A legged robot's knee is driven from higher up the thigh: a crank pulls and pushes this link, which works a pin in the shin.
- Pin centres: 146.4 mm apart, parallel. Both pins are 16 mm and run in drawn needle bushes, 22 mm outside and 16 mm long.
- Room along the pins, from the crank pin's collar: the circlip lies at 17.6 mm. On the shin's pin the shoulder lies at 0.1 mm and the shin plate at 20.3 mm.
- Folded to 130°, the link passes the 25 mm knee pin, whose axis lies 23.8 mm off the link's centre line, 87 mm from the crank's eye.
- Near straight, the crank's eye swings inside a hollow in the thigh, 80 mm in radius round the drive's axis; the crank pin runs at 64 mm.
- Force: up to 13.4 kN, either way, at the drive's peak torque.
- Outdoors, dry; swings with every stride, so mass counts.
- Four a year.

Passing the folded knee decides the outline. A bar as wide as its 30 mm eyes would need 15 mm beside the centre line, but the knee pin leaves 23.8 − 12.5 = 11.3. So the shank is 16 mm wide and clears the pin by 3.3 mm, with 10 mm fillets into the eyes.

I mill it from 7075 bar and bore both eyes in one set-up, which keeps the pins parallel. Bores of 21.95 mm grip the bushes by 0.05.

The crank's end is 17 mm thick, to fit between collar and circlip. It widens to 19.7 mm at the shin, where the plate then guides it with a small gap. An eye has 2 × 4.03 × 17 = 137 mm² beside its bore, so 13.4 kN gives 98 MPa. The crank's eye can't grow much: its rim swings at 64 + 15 = 79 mm, 1 mm inside the thigh's hollow.

The shank needs less metal than its full depth, so a tapered slot runs through it and leaves two rails of nearly 5 mm, about 154 mm² together.

The part in build123d (millimetres):

```python
"""Knee link. From the crank's eye at the origin to the shin's; it widens toward the knee. z = 0 is the face toward the crank pin's collar, 0.3 mm clear of it."""

import math
from build123d import *

FRONT = (1, 0, 0)
OUT = (0, 1, 0)
DOWN = (0, 0, -1)
KNEE_X = -20  # the knee pin lies behind the leg's centre line
KNEE_DRIVE_Z = 145
LEAD_IN = 0.5
TIGHT = 0.05
KNEE_FACE = 8  # the knee drive's output face, outward of the leg's middle
CRANK_T = 12
LINK_WIDTH = 17
LINK_EYE = 30
LINK_SHANK = 16
LINK_BUSH = (16, 22, 16)
LINK_Y = KNEE_FACE - CRANK_T - 1
LINK_LENGTH = math.hypot(KNEE_X, KNEE_DRIVE_Z)
SHIN_GAP = 25


def polar(radius, angle):
    return radius * math.cos(math.radians(angle)), radius * math.sin(math.radians(angle))


def mouth(at, out, x=None):
    """A place on a face, with z pointing out of the material."""
    return Location(Plane(at, x_dir=x or (OUT if abs(out[0]) > 0.9 else FRONT), z_dir=out))


def outline(*corners):
    """A flat outline, from corners (x, y) or (x, y, radius), anticlockwise."""
    with BuildSketch() as shape:
        Polygon(*[c[:2] for c in corners], align=None)
        for x, y, *radius in corners:
            if radius:
                fillet(shape.vertices().sort_by_distance((x, y))[0], radius[0])
    return shape.sketch


def belt(*circles):
    """The outline that runs anticlockwise round circles (x, y, radius) and their tangents; a negative radius is a hollow."""
    tangents = []
    for (x0, y0, r0), (x1, y1, r1) in zip(circles, circles[1:] + circles[:1]):
        nx, ny = polar(1, math.degrees(math.atan2(y1 - y0, x1 - x0) - math.acos((r0 - r1) / math.hypot(x1 - x0, y1 - y0))))
        tangents.append((Vector(x0 + r0 * nx, y0 + r0 * ny), Vector(x1 + r1 * nx, y1 + r1 * ny)))
    with BuildSketch() as shape:
        with BuildLine():
            for (start, end), (onward, _) in zip(tangents, tangents[1:] + tangents[:1]):
                Line(start, end)
                TangentArc(end, onward, tangent=end - start)
        make_face()
    return shape.sketch


def drill(mouths, diameter, depth):
    with Locations(*mouths):
        Cylinder(diameter / 2, depth, align=(Align.CENTER, Align.CENTER, Align.MAX), mode=Mode.SUBTRACT)


def countersink(mouths, diameter, hole):
    with Locations(*mouths):
        Cone(hole / 2, diameter / 2, (diameter - hole) / 2, align=(Align.CENTER, Align.CENTER, Align.MAX), mode=Mode.SUBTRACT)


def seat(mouths, diameter, depth):
    """A fitting bore with its lead-in."""
    drill(mouths, diameter, depth)
    countersink(mouths, diameter + 2 * LEAD_IN, diameter)


wide = SHIN_GAP + LINK_Y - 0.3
with BuildPart() as link:
    with BuildSketch() as shape:
        Rectangle(LINK_LENGTH, LINK_SHANK, align=(Align.MIN, Align.CENTER))
        with Locations((0, 0), (LINK_LENGTH, 0)):
            Circle(LINK_EYE / 2)
        fillet([v for v in shape.vertices() if abs(v.Y) > 1], 10)
    extrude(amount=wide)
    with BuildSketch(Plane.XZ):
        add(outline((-LINK_EYE, LINK_WIDTH), (LINK_EYE, LINK_WIDTH, 40), (LINK_LENGTH - LINK_EYE, wide), (-LINK_EYE, wide)))
        add(belt((50, 8.7, 4), (LINK_LENGTH - LINK_EYE, 9.8, 5)))
    extrude(amount=LINK_EYE, both=True, mode=Mode.SUBTRACT)
    seat([mouth((x, 0, 0), DOWN) for x in (0, LINK_LENGTH)], LINK_BUSH[1] - TIGHT, wide)

result = link.part
```
